The moving head of a hoist gripper needs a core that joins its lifting rod to three arms and a side shaft. Heights are from the core's lower face, along the rod.

- The rod's seat is 9.95 mm in diameter. A 14 mm collar bears on the lower face, and a 16 mm nut clamps the upper face at 25 mm.
- Three upright lugs, 7.6 mm thick and at 120°, are welded on. Each spans heights 10.6 to 28.6 mm and has its pivot 51.5 mm from the axis.
- A 15 mm round shaft is welded on midway between two lugs, centred at 9 mm. It has a locating pilot, 5.9 mm in diameter and 4 mm long.
- The hoist pulls 120 N; each lug takes 40 N down and 26 N outward. Double these for the proof test.
- Lugs and shaft must find their angles without a special fixture.
- 20 a year.

Four parts must be welded around a rod at multiples of 60°. Hexagon bar already has those faces, so I start from S355 hexagon, 25 mm across flats, and turn it to 25 mm length.

Three alternate flats get a slot 7.7 mm wide and 1.5 mm deep. A 7.6 mm lug drops in with 0.1 mm play and is held upright and at its angle while it is welded. Each flat is 14.4 mm wide, which leaves about 3.4 mm beside the slot for the weld.

The shaft goes on a flat between two slots. A 6 mm hole, 4.5 mm deep and centred at 9 mm, takes its pilot with room at the bottom, so the shaft's shoulder seats first.

The 10 mm bore fits the rod's 9.95 mm seat and is reamed after welding. Between bore and slot there are 6 mm of steel.

CAD program (CadQuery, mm):

```python
"""Head boss. A slot for each lug, and a flat for the side shaft."""

import math
import cadquery as cq

ARMS = 3
EDGE = 0.4  # broken edges and lead-ins
LEVER_STOCK = 8
LEVER_T = LEVER_STOCK - 0.4  # levers and lugs are ground on both sides, so that the plate's tolerance takes no side play
DISC_H = 7
NECK_L = 59
BUSH_FLANGE_T = 2
STOP_H = DISC_H + NECK_L + BUSH_FLANGE_T
COLLAR_T = 3
HEAD_AF, HEAD_L, HEAD_BORE = 25, 25, 10  # hexagon bar
BOSS_H = STOP_H + COLLAR_T
LUG_SLOT_W, LUG_SLOT_DEPTH, LUG_SLOT_ANGLE = LEVER_T + 0.1, 1.5, 90 - 180 / ARMS
SHAFT_H = 80
PILOT_D, PILOT_L = 6, 4  # centres the shaft for welding


def drilled(diameter, depth, origin):
    """A blind hole from origin along -y, with the drill's point."""
    return (
        cq.Workplane("XY", origin=origin)
        .polyline([(0, 0), (diameter / 2, 0), (diameter / 2, -depth), (0, -depth - diameter / 2 / math.tan(math.radians(59)))])
        .close()
        .revolve(360, (0, 0, 0), (0, 1, 0))
    )


boss = (
    cq.Workplane("XY")
    .polygon(6, HEAD_AF / math.cos(math.radians(30)))
    .extrude(HEAD_L)
    .faces(">Z")
    .workplane(origin=(0, 0, HEAD_L))
    .polarArray(HEAD_AF / 2, LUG_SLOT_ANGLE, 360, ARMS)
    .rect(2 * LUG_SLOT_DEPTH, LUG_SLOT_W)
    .cutThruAll()
    .faces(">Z")
    .workplane(origin=(0, 0, HEAD_L))
    .hole(HEAD_BORE)
    .edges("%CIRCLE")
    .chamfer(EDGE)
    .cut(drilled(PILOT_D, PILOT_L + 0.5, (0, HEAD_AF / 2, SHAFT_H - BOSS_H)))
)

result = boss
```
